A welded box beam carries a robot carriage on its front. This part is the beam's upright wall; each beam has one in front and one behind, which makes 600 a year.

Measure from the wall's lower left corner. The beam's two flanges are 2,980 mm long and 976 mm apart inside. Bulkheads meet the front wall at 20, 540, 1,089, 1,181, 1,650, 2,120, 2,589, 2,681 and 2,960 mm along. On the front, pads 50 mm wide and 20 mm thick run the full guide length in two pieces that butt 1,500 mm along, centred 198, 340 and 853 mm up; the lowest and the highest carry the steel guides, which run on unbroken. Nothing here is ever taken apart.

In an emergency stop one guide block pulls or pushes a pad with up to 11.1 kN, square to the wall, anywhere between bulkheads. The box must also resist 9 kNm of twist. Dry hall.

Flanges fix the outline at 2,980 × 976 mm, so the choice is thickness. I take 8 mm S235 plate.

Twist hardly loads it: 9,000,000 / (2 × 272 × 988 × 8) is about 2 MPa, because the box is closed. The guide force matters more. The widest bay between bulkheads is 549 mm. There the pad and the wall behind it act as a strip 50 mm wide and 28 mm thick, which I take as clamped at both bulkheads. The force is worst a third of the way along: 11,100 × 549 × 4 / 27 / 6,530 = 138 MPa, nearly three fifths of the yield of S235. Where the pads butt, the unbroken guide bridges the joint.

The plate is laser-cut as a plain rectangle. It has no holes, since everything on it is welded and the guide screws end in the pads. One drawing therefore serves front and back. The plate needn't be flat to guide accuracy either, as the pads can be milled once the beam is welded.

The part in FreeCAD (millimetres):

```python
"""Beam web. The wall's lower left corner lies at x = -420, y = -648; x runs along the wall, y up and z toward the front."""

import FreeCAD as App
import Part
from FreeCAD import Vector

BEAM_X = (-420, 2560)
BEAM_Y = (-660, 340)
WEB = 8
BEAM_FLANGE = 12

WEB_Y = (BEAM_Y[0] + BEAM_FLANGE, BEAM_Y[1] - BEAM_FLANGE)
thickness = WEB
level = 0

plate = Part.makeBox(BEAM_X[1] - BEAM_X[0], WEB_Y[1] - WEB_Y[0], thickness, Vector(BEAM_X[0], WEB_Y[0], level))

result = plate
Part.show(result)
```
